- Closes the rear end of a 20 mm air cylinder bore.
- Datum: housing's rear face, distances inwards.
- The housing's bore is 22 mm wide to a flat shoulder at 7.0, and 20 mm beyond it.
- A 1 mm circlip for a 22 mm bore holds the cap; its inner face lies at 2.5.
- Sealed by an O-ring 19 x 1.5.
- An air passage starts at 7.75 and must stay open.
- The piston never comes nearer than 15 mm.
- Air at up to 0.7 MPa, proof 1.05 MPa: 399 N against the circlip.
- Clean indoor machines; 6,000 a year.

Only air loads this cap, and 6,000 a year pay for a mould, so it is glass-filled PBT rather than turned metal.

A groove round the rim would need a split mould, with a seam under the O-ring. Instead the ring sits on a plain 19.6 mm spigot, between the cap's 2.5 mm flange and the housing's shoulder. The part then comes out in a straight pull, and the seat has no seam. The cord is squeezed from 1.5 to 1.2 mm.

The spigot reaches 0.7 mm into the 20 mm bore and ends just short of the air passage. The back is cored out to 15 mm with 3 degrees of draft, which leaves a 2.2 mm floor. At proof pressure that floor sees about 1.24 × 1.05 × 7.35² / 2.2² = 15 MPa, low for this material.

The model, in CadQuery:

```python
"""Head cap. Origin: the face that the air presses on. Its O-ring lies on a plain spigot, between the flange and the body's shoulder. Cored out from the back."""

import math
import cadquery as cq

LEAD_IN = 0.3
BODY_L = 81.5
CLOSURE_D = 22
CAP_SEAT = 7
LEAD_ANGLE = 30
LEAD_SLOPE = math.tan(math.radians(LEAD_ANGLE))
CLIP_REAR = 1.5
CAP_D = CLOSURE_D - 0.2
CLIP_T = 1
ORING_ROOT = 19.6
ORING_SLOT = 2
CAP_PILOT = 0.7  # the cap's spigot enters the bore so far
CAP_X, CAP_SPIGOT = BODY_L - CAP_SEAT - CAP_PILOT, CAP_PILOT + ORING_SLOT
CAP_L, CAP_WALL, CAP_POCKET, CAP_DRAFT, CAP_ROOT_R = BODY_L - CLIP_REAR - CLIP_T - CAP_X, 2.2, 15, 3, 0.4

r, spigot, c = CAP_D / 2, ORING_ROOT / 2, LEAD_IN
pocket_floor = CAP_POCKET / 2 - (CAP_L - CAP_WALL) * math.tan(math.radians(CAP_DRAFT))

cap = (
    cq.Workplane("XZ")
    .polyline([
        (0, 0),
        (spigot - c, 0),
        (spigot, c / LEAD_SLOPE),
        (spigot, CAP_SPIGOT),
        (r - 0.2, CAP_SPIGOT),
        (r, CAP_SPIGOT + 0.2),
        (r, CAP_L),
        (CAP_POCKET / 2, CAP_L),
        (pocket_floor, CAP_WALL),
        (0, CAP_WALL),
    ])
    .close()
    .revolve(360, (0, 0, 0), (0, 1, 0))
)
cap = (
    cap.edges("%CIRCLE")
    .filter(lambda e: abs(e.Center().z - CAP_SPIGOT) < 0.01 and math.isclose(e.radius(), spigot, abs_tol=1e-4))
    .fillet(CAP_ROOT_R)
)
cap = (
    cap.edges("%CIRCLE")
    .filter(lambda e: abs(e.Center().z - CAP_WALL) < 0.01 and e.radius() < CAP_POCKET / 2)
    .fillet(1)
)

result = cap
```
